- This part ends the flat case of a vacuum gate valve. The gate mechanism is drawn out through it for seal changes, while the case stays in the pipeline.
- Datum: centre of the sealing face.
- Case: 304 sheet, 96 × 28 mm outside with 5 mm corners, 91 × 23 mm inside. Its end stands 9 mm behind the datum; the joint is permanent and helium tight.
- Cover: a flat steel flange, 127 × 50 mm, with M5 threads at (±40.5, ±20.5), (±11.5, ±20.5) and (±57.5, ±9.5) mm, long side first. The screws come from the case side.
- Seal: an FKM O-ring, 76 × 2 mm, between faces that meet metal to metal.
- The locked mechanism pushes the cover away with 148 N; an air cylinder reaching 164 mm beyond the joint hangs on it.
- 1e-8 mbar, 150 °C bake, helium leak test at the joint.
- 400 a year.

The opening must pass everything that fits the case, so the window is the case's own 91 × 23 mm. Behind it a socket 4 mm deep, with 0.2 mm of room all round, holds the case square for welding.

I mill the flange from 304 plate, 127 × 50 × 13 mm. Welding warps it, so the sealing face and groove are finished afterwards.

The groove is 1.5 mm deep, which squeezes the 2 mm cord by 25%. At 2.7 mm wide it is 78% full (3.14 / 4.05 mm²), so the rubber has room when it warms. Its middle line is a 99 × 29.4 mm rectangle with 6 mm corners, 246 mm round, close to the ring's 245 mm. Between groove and socket 7.5 mm of metal remains.

Twelve 5.5 mm holes pass the screws. Two shallow grooves, 2 mm wide, run from the seal to the short edges. Without them the tight metal faces could keep test helium away from the O-ring.

The part in OpenSCAD (millimetres):

```openscad
// Body flange. The origin is the centre of its back; the seal face is on top, at z = 13.
// The long side runs along y.

$fn = 96;
eps = 0.01;

WELD_FIT = 0.2;
CASE_W = 96;
CASE_H = 28;
WALL = 2.5;  // sheet
SOCKET = 4;  // depth of the sheet in the body flange
FLANGE_W = 127;
FLANGE_H = 50;
FLANGE_T = 13;
FLANGE_CORNER = 1.5;
BOLT_ROW = 20.5;
BOLTS = [
    for (s = [1, -1], y = [-40.5, -11.5, 11.5, 40.5]) [s * BOLT_ROW, y],
    for (s = [1, -1], y = [-57.5, 57.5]) [s * 9.5, y]
];
// middle line of the bonnet O-ring
SEAL_W = 99;
SEAL_H = 29.4;
SEAL_R = 6;
GROOVE_W = 2.7;
GROOVE_DEPTH = 1.5;
LEAK_W = 2;
LEAK_DEPTH = 0.5;
CLEAR_M5 = 5.5;

module rounded_rectangle(x, y, r) {
    offset(r = r)
        square([x - 2 * r, y - 2 * r], center = true);
}

module flange_blank() {
    linear_extrude(FLANGE_T)
        hull() {
            square([FLANGE_H - 2 * FLANGE_CORNER, FLANGE_W], center = true);
            square([FLANGE_H, FLANGE_W - 2 * FLANGE_CORNER], center = true);
        }
}

module seal_groove() {
    translate([0, 0, FLANGE_T - GROOVE_DEPTH])
        linear_extrude(GROOVE_DEPTH + eps)
            difference() {
                rounded_rectangle(SEAL_H + GROOVE_W, SEAL_W + GROOVE_W, SEAL_R + GROOVE_W / 2);
                rounded_rectangle(SEAL_H - GROOVE_W, SEAL_W - GROOVE_W, SEAL_R - GROOVE_W / 2);
            }
}

// helium leak-test grooves
module leak_grooves() {
    translate([0, 0, FLANGE_T - LEAK_DEPTH])
        linear_extrude(LEAK_DEPTH + eps)
            difference() {
                square([LEAK_W, FLANGE_W + 2 * eps], center = true);
                square([LEAK_W + 2 * eps, SEAL_W], center = true);
            }
}

difference() {
    flange_blank();

    translate([0, 0, -eps])
        linear_extrude(FLANGE_T + 2 * eps)
            rounded_rectangle(CASE_H - 2 * WALL, CASE_W - 2 * WALL, WALL);

    translate([0, 0, -eps])
        linear_extrude(SOCKET + eps)
            rounded_rectangle(CASE_H + 2 * WELD_FIT, CASE_W + 2 * WELD_FIT, 2 * WALL + WELD_FIT);

    seal_groove();
    leak_grooves();

    for (p = BOLTS)
        translate([p[0], p[1], -eps])
            cylinder(d = CLEAR_M5, h = FLANGE_T + 2 * eps);
}
```
